- Job: fixed under a robot's turning shoulder, it ends the waist's travel and roofs the wet well below.
- Datum: waist axis, x forward.
- Shoulder's underside: four M6 on a 128 mm circle at 45°, and two 6 mm dowels at x ±64. Their distance may scatter by 0.1 mm.
- A reducer flange 115 mm across passes through the middle.
- The base carries a buffer, 24 mm across, 110 mm behind the axis. Contact must come just past 170° either way, at up to 178 N m.
- A rubber V-ring on the base, about 168 mm across its lip, rubs on the underside.
- A 4 mm pin at x −89.5 sets the waist's zero.
- Wet with syrup and cleaner. 400 a year.

One flat ring can do all three jobs, so it is laser cut from 9.53 mm 6061 plate. Anodising gives the seal a hard, clean face.

The outside is 188 mm, 10 mm a side beyond the seal's lip. The bore of 115.5 mm clears the reducer.

A nose 12 mm wide points forward and reaches 115 mm. Half its width plus the buffer's radius is 18 mm. At 110 mm that is 9.4°, so contact comes at 170.6°. The force is 178 / 0.11 = 1.62 kN. The flanks run into the ring with a radius of 13 mm, just over the buffer's own, and the stress there peaks at about 40 MPa.

The rear dowel, next to the zero hole, has a reamed round hole. The front one lies in a milled radial slot, 0.02 mm wider than the dowel and with 0.5 mm of room at either end, which takes up the scatter.

The model, in FreeCAD:

```python
"""Striker ring."""

import math
import FreeCAD as App
import Part
from FreeCAD import Vector

DOWEL_PLAY, DOWEL_TRAVEL = 0.02, 0.5  # a clocking slot is so much wider than its dowel, and leaves it so much room at either end
CLEARANCE = {3: 3.4, 4: 4.5, 5: 5.5, 6: 6.6, 10: 11}
ZERO_PIN = 4
ZERO_1 = (89.5, 180)
HAT_FLANGE = 115
STRIKER_RADIUS, STRIKER_THICK, STRIKER_NOSE = 94, 9.53, (12, 115)  # the ring under the shoulder, which roofs the well; its nose: wide, reach
STRIKER_CIRCLE, STRIKER_DOWEL = 128, (6, 16)
STOP_BUFFER = (24, 20)


def wrap(circles):
    """The arcs (start, middle, end) of a band laid anticlockwise round circles (x, y, r); it passes outside a negative r, which makes a hollow."""
    def normal(a, b):
        return math.atan2(b[1] - a[1], b[0] - a[0]) - math.acos((a[2] - b[2]) / math.hypot(b[0] - a[0], b[1] - a[1]))

    arcs = []
    for before, c, after in zip([circles[-1], *circles], circles, [*circles[1:], circles[0]]):
        start, way = normal(before, c), math.copysign(1, c[2])
        sweep = way * ((way * (normal(c, after) - start)) % math.tau)
        arcs.append([Vector(c[0] + c[2] * math.cos(start + k * sweep), c[1] + c[2] * math.sin(start + k * sweep), 0) for k in (0, 0.5, 1)])
    return arcs


def band(circles):
    """The face inside that band."""
    arcs = wrap(circles)
    edges = []
    for a, b in zip(arcs, [*arcs[1:], arcs[0]]):
        edges += [Part.Arc(*a).toShape(), Part.LineSegment(a[2], b[0]).toShape()]
    return Part.Face(Part.Wire(edges))


def polar(radius, angle):
    return radius * math.cos(math.radians(angle)), radius * math.sin(math.radians(angle))


def ring(diameter, count, start=0):
    return [polar(diameter / 2, start + k * 360 / count) for k in range(count)]


def through(d, spot=(0, 0)):
    """A round cutter that passes right through the plate."""
    return Part.makeCylinder(d / 2, STRIKER_THICK + 2, Vector(*spot, -1))


def dowel_slot(spot, d):
    """A dowel that only clocks its piece lies in a slot that points at the axis, so that its distance from the centring fit may scatter."""
    x, y = spot
    slot = band([(x + way * DOWEL_TRAVEL, y, (d + DOWEL_PLAY) / 2) for way in (-1, 1)])
    return slot.translated(Vector(0, 0, -1)).extrude(Vector(0, 0, STRIKER_THICK + 2))


STRIKER_SCREWS, STRIKER_DOWELS = ring(STRIKER_CIRCLE, 4, 45), ring(STRIKER_CIRCLE, 2)
NOSE_HALF, NOSE_END, NOSE_FILLET = STRIKER_NOSE[0] / 2, STRIKER_NOSE[1], STOP_BUFFER[0] / 2 + 1
NOSE_FLANK = [(STRIKER_RADIUS + NOSE_FILLET - 1, NOSE_HALF + NOSE_FILLET, -NOSE_FILLET), (NOSE_END - 2, NOSE_HALF - 2, 2)]

outline = [(0, 0, STRIKER_RADIUS), *[(x, -y, r) for x, y, r in NOSE_FLANK], *NOSE_FLANK[::-1]]
plate = band(outline).extrude(Vector(0, 0, STRIKER_THICK))

holes = [through(HAT_FLANGE + 0.5)]
holes += [through(CLEARANCE[6], spot) for spot in STRIKER_SCREWS]
holes.append(through(STRIKER_DOWEL[0], STRIKER_DOWELS[1]))  # the one beside the zero hole
holes.append(through(ZERO_PIN, polar(*ZERO_1)))
holes.append(dowel_slot(STRIKER_DOWELS[0], STRIKER_DOWEL[0]))

result = plate.cut(holes)
Part.show(result)
```
